A wheel axle of 25 mm runs in two 6205 ball bearings, and something must keep their inner rings apart. The outer rings are held apart by an aluminium spacer of 55 mm, so the inner rings need the same distance.

During assembly the axle is pressed through both inner rings from outboard, while a sleeve supports only the inboard ring. The press force of up to 5 kN for the outboard ring therefore passes through your part. The journals are up to 25.015 mm and must slide through it freely.

The inner rings measure 33.6 outside; stay within that, as the cages turn beyond. The space is sealed and greased. There are four axles a robot and 120 robots a year, so 480 pieces.

This is a plain sleeve whose length matters most. If it differs from the outer spacer, the bearings are either loaded against each other or left loose. It is turned from 6061, parted off and faced to match the outer spacer's 55 mm. With both spacers in aluminium, they also grow alike when they warm up.

The bore is 25.2 mm, which leaves 0.185 mm over the largest journal. The axle slides through, yet the sleeve stays centred on the rings. The outside is 31 mm, 1.3 mm inside the rings' edge all round, so it can't touch a cage.

That leaves a wall of 2.9 mm and a section of 256 mm². The 5 kN press force puts 20 MPa on it, far below what 6061-T6 bears, so steel would only add weight.

The model, in CadQuery:

```python
"""Inner spacer. Between the inner rings: a sleeve on the inboard ring backs both while the axle is pressed in"""

import cadquery as cq

AXLE_D = 25
BEARING_W = 15
BEARING_X = (47, 117)

INNER_SPACER = (31, AXLE_D + 0.2, BEARING_X[1] - BEARING_X[0] - BEARING_W)

spacer = (
    cq.Workplane("XY")
    .circle(INNER_SPACER[0] / 2)
    .circle(INNER_SPACER[1] / 2)
    .extrude(INNER_SPACER[2])
)

result = spacer
```
